- Carries a stainless mesh (180 µm, 0.3 mm thick) between the debris tray and the top of a pool robot. The owner lifts it out and rinses it.
- Datum: the tray's centre, at the top of its rim tongue.
- Tongue: 2.2 mm wide; its inner edge lies 5.2 mm inside a rounded hexagon of 354 × 408 mm, and runs round two wheel wells and four latch recesses.
- The top's 24 ribs press down at 2.5 mm.
- In the middle stands a sealed box, 100 × 136 mm with 16 mm corners, which drops in from above. Its flange, 11 mm wide all round, comes down to 14.5 mm. The heads of 18 screws under the flange reach down to 11.6 mm and stand at least 3.7 mm from the box. The tray's well round it ends at 8.5 mm.
- Flow: 34 L/min upward; a clogged mesh is pulled up.
- Trapped air must escape past a wet mesh when the robot sinks.
- Chlorinated or salt water, out of the sun. 50,000 a year.

The mesh should never come loose in the owner's hands, so the ABS frame is moulded onto it. The mesh lies in the underside and is lapped by at least 5 mm at its outer edge and round the box.

A 2.5 mm flange rests 2 mm wide on the tongue and fills the height under the ribs. A skirt 6 mm deep, 0.4 mm inside the tongue, centres the frame. Inside this the frame rises to 11 mm, which gives the debris more room.

Eight bars, 5 mm wide, support the mesh. Ribs 6 mm high on them resist the pull of a clogged mesh. Round the box a collar with 0.6 mm of clearance reaches from the tray's well to the flange, which clamps it.

A wet mesh holds air back. Four pipes with a 3 mm bore stand 24 mm above the mesh, so that a head of water drives the air out. The price is 28 mm² of unfiltered bypass.

CAD program (FreeCAD, mm):

```python
"""Filter frame. z = 0 is the pool floor; the brief's datum, the top of the tongue, is at z = 72."""

import math
import FreeCAD as App
import Part
from FreeCAD import Vector

WALL, RIB = 2.5, 1.6
DRAFT = 1.0
INSIDE_ROUND = 1.2
ROOT_ROUND = 0.6
PLAY = 0.3  # between mouldings, wide enough to pass sand
LEAD_IN = 0.4
FAR = 260  # beyond every piece
SIDES = (-1, 1)
SEAM_PLAN = (177, 204, 25, 50, 20, 40.5, 80)  # the rear half is the front turned round
LATCH_AT, LATCH_TURN = (88, 165.7), 31
PADDLE_HALF = 35
RECESS_BACK = 13
TONGUE_IN = 5.2
TONGUE_TOP = 72
WELL_X = 150
WELL_HALF = 47.5
WELL_STEP = 2.7
CORE_WELL_TOP = 80.5
CORE = (50, 68, 16)  # half width, half length, corner radius, under the flange
FLANGE_Z = 86.5
LID_Z = 91
FLANGE = 11
FILTER_COLLAR, MESH_LAP = 0.6, 5
FILTER_PLAN, FILTER_LEAN, FILTER_FLANGE, FILTER_BORDER, FILTER_BAR, MESH_THICK = (146, 184, 25, 40, 20, 40.5, 80), 15, 2.5, 11, 5, 0.3
FILTER_BARS, FILTER_RIB_TOP = (0, 45, 90, 135), 89
FILTER_EDGE, SKIRT_PLAY, SKIRT_WALL, SKIRT_FOOT, SKIRT_LEAD = 3.2, 0.4, 2, 66, 8  # the flange lies 2 wide on the tongue, and a skirt inside the tongue centres it
AIR_PIPE_R, AIR_PIPE_BORE, AIR_PIPE_TOP, AIR_PIPE_PAD = 130, 3, 105, 12  # a wet mesh holds air back; 24 mm of head drives it out through these


def slope(degrees):
    return math.tan(math.radians(degrees))


def polar(r, degrees):
    return r * math.cos(math.radians(degrees)), r * math.sin(math.radians(degrees))


def four(points):
    """Each point in all four quarters."""
    return sorted({(sx * x, sy * y) for x, y in points for sx in SIDES for sy in SIDES})


def rect(x0, x1, y0, y1, r=0):
    return [(x0, y0, r), (x1, y0, r), (x1, y1, r), (x0, y1, r)]


def outline(corners, z=0, inset=0):
    """A closed wire through anticlockwise corners (x, y, radius), moved in by inset."""
    points, turns = [Vector(c[0], c[1], z) for c in corners], []
    for k, corner in enumerate(corners):
        come, go = (points[k] - points[k - 1]).normalize(), (points[(k + 1) % len(points)] - points[k]).normalize()
        bend = math.atan2(come.cross(go).z, come.dot(go))
        inward = Vector(0, 0, 1).cross(come + go).normalize()
        tip = points[k] + inward * (inset / math.cos(bend / 2))
        r = max(corner[2] - inset * math.copysign(1, bend), LEAD_IN) if corner[2:] and corner[2] else 0
        reach = r * abs(math.tan(bend / 2))
        turns.append((tip - come * reach, tip + inward * math.copysign(r / math.cos(bend / 2) - r, bend), tip + go * reach, r))
    edges = []
    for (a, middle, b, r), following in zip(turns, turns[1:] + turns[:1]):
        if r:
            edges.append(Part.Arc(a, middle, b).toShape())
        edges.append(Part.LineSegment(b, following[0]).toShape())
    return Part.Wire(edges)


def prism(wire, height):
    """A level wire, filled and drawn straight up."""
    return Part.Face(wire).extrude(Vector(0, 0, height))


def block(corners, z0, z1, draft=DRAFT, inset=0):
    """An outline at z0, drawn up or down to z1; it narrows on the way by the draft."""
    return Part.makeLoft([outline(corners, z0, inset), outline(corners, z1, inset + abs(z1 - z0) * slope(draft))], True, True)


def post(d, z0, z1, at, draft):
    """A round boss or core pin, d across at z0; it narrows toward z1 by the draft."""
    height = abs(z1 - z0)
    return Part.makeCone(d / 2, d / 2 - height * slope(draft), height, Vector(*at, z0), Vector(0, 0, math.copysign(1, z1 - z0)))


def bar(corners, x0, x1):
    """An outline in y and z, drawn along x."""
    place = App.Placement(Vector(0, 0, 0), App.Rotation(Vector(1, 1, 1), 120))
    return prism(outline(corners, x0), x1 - x0).transformed(place.toMatrix())


def hexagon(plan, z, inset=0):
    """The rounded hexagon of the body: twelve tangent arcs."""
    a, b, nose, corner = (size - inset for size in plan[:4])
    heads = [math.radians(h) for h in (0, *plan[4:], 90)]
    dx = [math.sin(q) - math.sin(p) for p, q in zip(heads, heads[1:])]
    dy = [math.cos(p) - math.cos(q) for p, q in zip(heads, heads[1:])]
    x, y, det = a - nose * dx[0] - corner * dx[2], b - nose * dy[0] - corner * dy[2], dx[1] * dy[3] - dx[3] * dy[1]
    radii = (nose, (x * dy[3] - y * dx[3]) / det, corner, (y * dx[1] - x * dy[1]) / det)
    quarter, x, y = [], 0, -b
    for r, p, q in zip(radii, heads, heads[1:]):
        quarter += [(x + r * (math.sin(h) - math.sin(p)), y + r * (math.cos(p) - math.cos(h))) for h in ((p + q) / 2, q)]
        x, y = quarter[-1]
    right = [*quarter[1:6], (a, 0), *((x, -y) for x, y in reversed(quarter[1:6]))]
    ring = [Vector(x, y, z) for x, y in (*right, (0, b), *((-x, y) for x, y in reversed(right)), (0, -b), right[0])]
    return Part.Wire([Part.Arc(*ring[k:k + 3]).toShape() for k in range(0, len(ring) - 1, 2)])


def stack(*levels):
    """A loft through hexagons: plan, height, inset."""
    return Part.makeLoft([hexagon(*level) for level in levels], True, True)


def turned(shape, angle):
    return shape.rotated(Vector(0, 0, 0), Vector(0, 0, 1), angle)


def both_ends(shape):
    return [shape, turned(shape, 180)]


def one(shape):
    (solid,) = shape.Solids
    return solid


def along(edge, u):
    """The point at the fraction u of an edge."""
    return edge.valueAt(edge.FirstParameter + u * (edge.LastParameter - edge.FirstParameter))


def meeting(edges, shape):
    """Those of the edges that lie on the surface of the shape."""
    skin = shape.Shells[0]
    return [edge for edge in edges if skin.distToShape(Part.Vertex(along(edge, 0.5)))[0] < 0.01]


def at_height(edges, z):
    """Those of the edges that lie level at z."""
    return [edge for edge in edges if all(abs(along(edge, u).z - z) < 0.005 for u in (0, 0.5, 1))]


LATCHES = [
    App.Placement(Vector(sx * LATCH_AT[0], sy * LATCH_AT[1], 0), App.Rotation(Vector(0, 0, 1), 90 * (1 + sy) - sx * sy * LATCH_TURN))
    for sy in SIDES for sx in SIDES
]


def at_latches(shape):
    return [shape.transformed(place.toMatrix()) for place in LATCHES]


def core_outline():
    return rect(-CORE[0], CORE[0], -CORE[1], CORE[1], CORE[2])


def shell_well():
    """The plan of the shell's right wheel well."""
    return rect(WELL_X + WELL_STEP, FAR, -WELL_HALF + WELL_STEP / 4, WELL_HALF - WELL_STEP / 4)


def rim(z0, z1, inset, draft):
    """What lies inset inside the shell's rim, which runs round wheel wells and latch recesses; it narrows from z0 to z1 by the draft."""
    half, past = PADDLE_HALF + PLAY, math.copysign(1, z1 - z0)
    well, recess = (block(plan, z0 - past, z1 + past, -draft, slope(draft) - inset) for plan in (shell_well(), rect(-half, half, -3 * RECESS_BACK, RECESS_BACK)))
    body = stack((SEAM_PLAN, z0, inset), (SEAM_PLAN, z1, inset + abs(z1 - z0) * slope(draft)))
    return one(body.cut([*both_ends(well), *at_latches(recess)]))


FILTER_TOP = CORE_WELL_TOP + WALL
AIR_PIPES = four([polar(AIR_PIPE_R, FILTER_BARS[1])])


def filter_pan(z0, t=0):
    """The raised part of the filter, from z0 up: its outside, or with t the room under it."""
    return stack(*((FILTER_PLAN, z, t + (z - TONGUE_TOP) * slope(FILTER_LEAN)) for z in (z0, FILTER_TOP - t)))


def make_filter_mesh():
    mesh = prism(hexagon(FILTER_PLAN, CORE_WELL_TOP, FILTER_BORDER - MESH_LAP), MESH_THICK)
    holes = [Part.makeCylinder(AIR_PIPE_BORE / 2 + RIB, WALL, Vector(*at, CORE_WELL_TOP - 1)) for at in AIR_PIPES]
    return mesh.cut([prism(outline(core_outline(), CORE_WELL_TOP, -MESH_LAP), MESH_THICK), *holes])


def air_bores():
    return [post(AIR_PIPE_BORE, AIR_PIPE_TOP, CORE_WELL_TOP, at, -0.6 * DRAFT) for at in AIR_PIPES]


skirt, within = rim(TONGUE_TOP, SKIRT_FOOT, TONGUE_IN + SKIRT_PLAY, SKIRT_LEAD), rim(TONGUE_TOP, SKIRT_FOOT, TONGUE_IN + SKIRT_PLAY + SKIRT_WALL, -DRAFT)
# beside latches and wheels the skirt's corners are rounded, as the tongue's are
corners = [place.multVec(Vector(s * (PADDLE_HALF + TONGUE_IN), TONGUE_IN, TONGUE_TOP)) for place in LATCHES for s in SIDES]
corners += [Vector(*at, TONGUE_TOP) for at in four([(SEAM_PLAN[0] - TONGUE_IN, WELL_HALF + TONGUE_IN)])]
upright = [edge for edge in skirt.Edges if SKIRT_FOOT + 1 < along(edge, 0.5).z < TONGUE_TOP - 1]
skirt = one(skirt.makeFillet(INSIDE_ROUND, [min(upright, key=lambda edge: edge.distToShape(Part.Vertex(corner))[0]) for corner in corners]))
field = stack((FILTER_PLAN, FILTER_TOP - 1, 2 * WALL), (FILTER_PLAN, FILTER_RIB_TOP, FILTER_BORDER)).cut(block(core_outline(), CORE_WELL_TOP, LID_Z, -FILTER_LEAN, -FLANGE))
flank = [(RIB, FILTER_TOP - 1), (RIB, FILTER_TOP), (RIB / 2 + (FILTER_RIB_TOP - FILTER_TOP) * slope(DRAFT), FILTER_TOP, ROOT_ROUND), (RIB / 2, FILTER_RIB_TOP)]
ribs = [turned(bar([*flank, *((-y, *rest) for y, *rest in reversed(flank))], -FAR, FAR), angle) for angle in FILTER_BARS]
windows = prism(hexagon(FILTER_PLAN, CORE_WELL_TOP, FILTER_BORDER), WALL).cut([
    prism(outline(core_outline(), CORE_WELL_TOP, -FILTER_BORDER), WALL),
    *(turned(Part.makeBox(2 * FAR, FILTER_BAR, WALL, Vector(-FAR, -FILTER_BAR / 2, CORE_WELL_TOP)), angle) for angle in FILTER_BARS),
    *(Part.makeCylinder(AIR_PIPE_PAD / 2, WALL, Vector(*at, CORE_WELL_TOP)) for at in AIR_PIPES),
])

frame = rim(TONGUE_TOP, TONGUE_TOP + FILTER_FLANGE, FILTER_EDGE, 2 * DRAFT)
frame = one(frame.fuse(one(skirt.cut(within))))
frame = one(frame.makeFillet(SKIRT_WALL / 4, meeting(at_height(frame.Edges, TONGUE_TOP), within)))
pan = filter_pan(TONGUE_TOP + 1)  # starts within the flange
frame = one(frame.fuse(pan))
frame = one(frame.makeFillet(ROOT_ROUND, meeting(at_height(frame.Edges, TONGUE_TOP + FILTER_FLANGE), pan)))
frame = one(frame.cut(filter_pan(TONGUE_TOP - WALL, WALL)))
frame = one(frame.makeFillet(INSIDE_ROUND, at_height(frame.Edges, CORE_WELL_TOP)))
frame = one(frame.cut(windows.Solids))
# ribs that stiffen the bars against the suction, and the air pipes
frame = one(frame.fuse([half for rib in ribs for half in rib.common(field).Solids]).removeSplitter())
frame = one(frame.fuse([post(AIR_PIPE_BORE + 2 * RIB, AIR_PIPE_TOP, FILTER_TOP - 1, at, -DRAFT) for at in AIR_PIPES]))
frame = one(frame.cut(air_bores()))
# the collar that the core's flange presses onto the tray's well
collar = block(core_outline(), FILTER_TOP - 1, FLANGE_Z, DRAFT, -FILTER_COLLAR - WALL)
frame = one(frame.fuse(collar))
frame = one(frame.makeFillet(INSIDE_ROUND, meeting(at_height(frame.Edges, FILTER_TOP), collar)))
frame = one(frame.cut(block(core_outline(), CORE_WELL_TOP - 1, FLANGE_Z, -DRAFT, -FILTER_COLLAR)))
frame = one(frame.cut(make_filter_mesh()))

result = frame
Part.show(result)
```
